Nine red lights on a toy's keypad show where the next pass will go. They need a neat dark face round them that fills a window in the housing.

- Datum: the window's centre, with z = 0 on top of the circuit board below it.
- The window is 52 by 38 mm with 3 mm corners. The housing's rim round it faces down at z = 8.9, and its top lies at z = 12.1 to 13.2.
- The lights are 3 mm across and their tips reach z = 9.8. They stand on a fan from (-25.5, 0), at radii of 15, 31 and 47.5 mm and angles of 0 and ±18°. Below z = 5.5 each has a spacer 4 mm across.
- The board goes in last, from below, and is screwed to the housing.
- Children's fingers will press on the face.
- No screws or glue of its own. 50,000 a year.

The board and the housing can trap this piece between them, so it needs no fastening. It is one ABS moulding without undercuts.

A flange of 54.6 by 40.6 mm, 1.4 mm thick, lies under the window's rim at 8.9 mm. On it a face of 51.6 by 37.6 mm rises 0.5 mm into the window, which centres the panel with 0.2 mm a side. Four posts at (±24, ±17) stand on the board and take a finger's push straight down; they grow from 2.6 mm at the foot to 2.9 mm at the root, for draft.

The holes are 3.3 mm, which leaves each light 0.15 mm a side. At the fan's narrow end they lie 2 × 15 × sin 9° = 4.7 mm apart, which leaves a web of 1.4 mm. The tips stand 0.4 mm out of the face, but 2.3 to 3.4 mm below the housing's top: they can be seen aslant, while from low at the side the window's edge hides the nearest ones.

The part in OpenSCAD (millimetres):

```openscad
// Zone panel, drawn in the whole toy's coordinates: the brief's datum lies at (-6, -96, 39.8).

$fn = 96;
eps = 0.01;

DRAFT = 1;
DISPLAY = [-32, 20, -115, -77];
PANEL_Z = 49.2;
ZONES_FROM = [-31.5, -96];
ZONE_RANGES = [15, 31, 47.5];
ZONE_SPREAD = 18;  // the nine lights fan out as the zones do
BOARD_Z = 38.2;
BOARD_T = 1.6;

x0 = DISPLAY[0];
x1 = DISPLAY[1];
y0 = DISPLAY[2];
y1 = DISPLAY[3];

function polar(r, angle) = [r * cos(angle), r * sin(angle)];

LEDS = [for (r = ZONE_RANGES, side = [-1, 0, 1]) ZONES_FROM + polar(r, side * ZONE_SPREAD)];

// The display's outline with corners of radius r, set in by inset.
module outline(r, inset = 0) {
    offset(r = r - inset)
        translate([x0 + r, y0 + r])
            square([x1 - x0 - 2 * r, y1 - y0 - 2 * r]);
}

// A round post, d across at its foot; it widens toward the top by the draft.
module post(d, h) {
    cylinder(h = h, r1 = d / 2, r2 = d / 2 + h * tan(DRAFT));
}

difference() {
    union() {
        translate([0, 0, PANEL_Z - 1.9])
            linear_extrude(1.4)
                outline(3, -1.3);
        translate([0, 0, PANEL_Z - 1])
            linear_extrude(1)
                outline(3, 0.2);
        for (x = [x0 + 2, x1 - 2], y = [y0 + 2, y1 - 2])
            translate([x, y, BOARD_Z + BOARD_T])
                post(2.6, PANEL_Z - 1.9 - BOARD_Z - BOARD_T + eps);
    }
    for (led = LEDS)
        translate([led[0], led[1], PANEL_Z - 2])
            cylinder(h = 2 + eps, d = 3.3);
}
```
